Please design the post that carries one edge of the switchgear board in our training rig's cabinet. Two such posts stand side by side, each welded to a floor member of 40 mm square steel tube.

Heights count from the top of that member. The board needs two M6 fixing points on each post, at 30 and 390 mm, on the post's vertical centre line. The board's back lies 20 mm to one side of the centre of the post's foot. The room above is free to 600 mm.

Board and gear weigh about 6 kg, so each post carries 3 kg. Rolling the rig over door sills may shake it with 3 g sideways. Nobody can reach behind the fixing points with a spanner. Indoors, dry, painted with the frame; 80 a year.

A piece of 40 x 2 mm square tube fits the floor member's width and puts its face at the required 20 mm without any bracket. Shaken at 3 g, 3 kg pushes with 90 N at mid-height, 0.21 m up. That is 19 N m on a section modulus of 3,470 mm³, or 5 MPa, so strength decides nothing here and stock tube is enough.

A thread cut in a 2 mm wall would have only two turns. The front wall therefore has two 9 mm holes, countersunk to 12, for M6 rivet nuts that are set from outside and lie flush under the board. They sit at 30 and 390 mm, and the tube is sawn at 420 mm, which leaves 30 mm beyond each. The holes are drilled from a template once the frame is welded, so that all four points on the two posts agree with the board.

CAD program (CadQuery, mm):

```python
"""Upright. The origin lies at mid-length, 210 mm above the top of the floor member; z is up, and the board lies toward +x."""

import cadquery as cq

SIDES = (-1, 1)
RIVET_NUTS = {5: (7, 10, 13), 6: (9, 12, 15.5)}  # countersunk: body, head, length
TUBE, TUBE_WALL, TUBE_R = 40, 2, 4  # frame of square tube
UPRIGHT_L = 420
BACKPLATE_SCREW_PITCH = 360


bore = TUBE - 2 * TUBE_WALL
inside = cq.Workplane("XY").box(bore, bore, UPRIGHT_L).edges("|Z").fillet(TUBE_R - TUBE_WALL)
part = cq.Workplane("XY").box(TUBE, TUBE, UPRIGHT_L).edges("|Z").fillet(TUBE_R).cut(inside)

# The hole for a rivet nut in a tube's wall.
body, head, _ = RIVET_NUTS[6]
result = (
    part.copyWorkplane(cq.Workplane("YZ", origin=(TUBE / 2, 0, 0)))
    .pushPoints([(0, s * BACKPLATE_SCREW_PITCH / 2) for s in SIDES])
    .cskHole(body, head, 90, depth=TUBE_WALL)
)
```
